To turn the machine, the operator frees one wheel. This part is the sliding half of that clutch: two per machine, 600 a year, running in grease.

Distances run outward along the shaft from the chain's middle plane. The shaft is a 17 mm hexagon. The sprocket on it has nine dogs between 30.5 and 44 mm diameter, with roots at 16 mm and tips at 20 mm. The gaps between them are 23 degrees wide.

A 14 mm spindle crosses the shaft at 38 mm. Its end, 13.5 mm from the shaft's centre, is cut to a half-round lying on the sprocket side. Turning it by 48 degrees must pull the clutch out. A coil spring of 25 mm outside diameter, seated at 56.5 mm, pushes it back in.

The housing bore is 46 mm. The clutch carries 173 N m.

The collar has to slide, carry 173 N m and give the half-round spindle something to push. It is turned from 42CrMo4 as a spool, with the hexagon broached and the dogs milled.

Nine matching dogs, 4 mm high, fill the sprocket's gaps with 6 degrees of play. At a mean radius of 18.6 mm they share 9.3 kN. Each face of about 27 mm² then carries some 38 MPa.

The outer flange starts at 38 mm, on the spindle's axis. A 48 degree turn moves it 7 x sin 48 = 5.2 mm, which clears the 4 mm dogs. The groove is 13 mm wide, so the inner flange still misses the spindle by 0.8 mm when disengaged.

The neck is 26 mm in diameter, 0.5 mm below the spindle's end. It leaves 3.1 mm of wall over the hexagon's corners. Both flanges are 44 mm, 1 mm clear of the housing, and the outer one takes the spring.

The model, in CadQuery:

```python
"""Dog collar. Slides on the shaft's hexagon."""

from math import cos, radians, sin, sqrt
import cadquery as cq


def polar(r, angle):
    return (r * cos(radians(angle)), r * sin(radians(angle)))


LEAD_IN = 0.5
SHAFT_HEX = 17
HEX_PLAY = 0.15
SPINDLE_AT = 38
DOG_D = 44
DOG_BORE = 30.5
DOGS = 9
DOG_PLAY = 6
DOG_AT = 16
DOG_H = 4

TOP = SPINDLE_AT + 4

# Half section (radius, z), with a lead-in at the end edges
profile = [
    (DOG_D / 2 - LEAD_IN, DOG_AT),
    (DOG_D / 2, DOG_AT + LEAD_IN),
    (DOG_D / 2, DOG_AT + DOG_H + 5),
    (26 / 2, DOG_AT + DOG_H + 5),
    (26 / 2, SPINDLE_AT),
    (DOG_D / 2, SPINDLE_AT),
    (DOG_D / 2, TOP - LEAD_IN),
    (DOG_D / 2 - LEAD_IN, TOP),
    (0, TOP),
    (0, DOG_AT + DOG_H),
    (DOG_BORE / 2, DOG_AT + DOG_H),
    (DOG_BORE / 2, DOG_AT + LEAD_IN),
    (DOG_BORE / 2 + LEAD_IN, DOG_AT),
]
collar = cq.Workplane("XZ").polyline(profile).close().revolve(360, (0, 0, 0), (0, 1, 0))

# Gaps between the dogs of the side clutch
half = (360 / DOGS + DOG_PLAY) / 4
gap = (
    cq.Workplane("XY", origin=(0, 0, DOG_AT))
    .polyline([(0, 0), polar(DOG_D, -half), polar(DOG_D, half)])
    .close()
    .extrude(DOG_H)
)
for k in range(DOGS):
    collar = collar.cut(gap.rotate((0, 0, 0), (0, 0, 1), (180 + 360 * k) / DOGS))

# Hexagon for the shaft
shaft = (
    cq.Workplane("XY", origin=(0, 0, DOG_AT))
    .polygon(6, 2 * (SHAFT_HEX + HEX_PLAY) / sqrt(3))
    .extrude(TOP - DOG_AT)
)

result = collar.cut(shaft)
```
